A rope roller has two 8 × 22 × 7 mm ball bearings pressed into it, 8 mm apart. The crew often draws its 8 mm pin on location and pushes it back by hand. Something must hold the bearings' inner rings apart, and it's trapped inside the roller for good.

- Between the bearings the roller has a 19 mm bore, 8 mm long.
- The inner rings are 12.4 mm across. Seals and outer rings must stay free.
- The pin's tip is chamfered by 1 mm all round. It must find its way through with no tool and no looking.
- With the pin in, the roller spins round the part at up to 6,600 rpm without touching it.
- The same part serves two more pulleys, so 60 a year are needed.

A plain sleeve would hold the rings apart, but once the pin is out it drops 3.75 mm in the 19 mm bore and blocks the pin's way back. So this sleeve carries its own centring flange.

The body is 11.5 mm across and 8 mm long, which touches the inner rings only. The flange is 18.4 mm across. With the pin out, the part can drop just 0.3 mm, and the pin's 1 mm chamfer picks that up. With the pin in, the 8.1 mm bore holds the flange at least 0.25 mm clear of the spinning roller.

The flange is 4 mm wide and sits in the middle, so 2 mm stays open to each bearing. I turn it from 6061 aluminium bar. It's alike from both ends.

CAD program (CadQuery, mm):

```python
"""Bearing spacer. Between the inner rings of each pulley."""

import cadquery as cq

B608 = (8, 22, 7)
PULLEY_W = 22
PULLEY_WEB = PULLEY_W - 2 * B608[2]  # between its two bearings
COLLAR_D = 11.5
SLEEVE_BORE = 8.1
CENTRING = (18.4, 4)  # this flange keeps a pulley's inner spacer in line while the pin is out

d, width = CENTRING
collar = cq.Workplane("XY").circle(COLLAR_D / 2).extrude(PULLEY_WEB)
flange = cq.Workplane("XY", origin=(0, 0, (PULLEY_WEB - width) / 2)).circle(d / 2).extrude(width)
bore = cq.Workplane("XY").circle(SLEEVE_BORE / 2).extrude(PULLEY_WEB)

result = collar.union(flange).cut(bore)
```
